Two bars hold a fine filter on its seat in an air shower, one along its upper edge and one along its lower. Design the bar.

Datum: the filter's centre, on the seat's face. The filter is 610 x 610 and 69 thick, and its frame has a rim 20 wide. Its gasket is squeezed to 4, so the rim's outer face lies 73 from the seat. M8 studs stand at x ±325, y ±295, and end 88.5 from the seat. Tubes of 16 on them stop the bar at 73. The nuts are 13 across flats and are turned with a socket from inside the booth. Tilted air nozzles begin 92 from the seat.

The air pushes the filter off its seat with 250 Pa x 0.61 m x 0.61 m = 93 N, shared by both bars; the gasket's push comes on top and is still to be measured. This is the clean side: nothing may flake. 1200 a year.

The bar bridges 650 between its studs and has 19 of depth before the nozzles, so a flat strip would be limp. I fold a channel from 1.5 mm stainless 304, 30 wide and 15 high. Its back lies on the filter and its legs point away, ending 88 from the seat.

The air's share is 47 N a bar: 47 N x 650 mm / 8 = 3.8 N m, or about 22 MPa on 170 mm³. The gasket pushes harder, but the filter's frame is 69 deep and much stiffer than the bar. Most of that force therefore reaches the bar at the frame's corners, 20 from the studs.

The rim runs from 285 to 305 above and below the centre. A width of 30 about the studs covers all of it. Between the legs 27 are free for nut and socket.

The bar is 686 long, 18 past each stud. Its holes are 10, because welded studs are never quite in place. Passivated 304 has no coating to shed on the clean side.

CAD program (CadQuery, mm):

```python
"""Fixing bar, drawn about the middle of its back.

z = 0 lies 73 from the filter's seat, and y = 0 lies 295 above or below the filter's centre.
"""

import cadquery as cq

T = 1.5  # sheet
STUD_Y = 325
FIXING_BAR, FIXING_BAR_L = (30, 15), 2 * (STUD_Y + 18)
STANDING = (True, True, False)


def channel(width, height, length, t=T, r=T):
    """A U section with its back on z = 0, run along x."""
    inside = (
        cq.Workplane("XY", origin=(0, 0, t))
        .box(length, width - 2 * t, height - t, centered=STANDING)
        .edges("|X and <Z")
        .fillet(r)
    )
    return (
        cq.Workplane("XY")
        .box(length, width, height, centered=STANDING)
        .edges("|X and <Z")
        .fillet(r + t)
        .cut(inside)
    )


result = (
    channel(*FIXING_BAR, FIXING_BAR_L)
    .copyWorkplane(cq.Workplane("XY"))
    .pushPoints([(s * STUD_Y, 0) for s in (-1, 1)])
    .circle(10 / 2)
    .cutBlind(T)
)
```
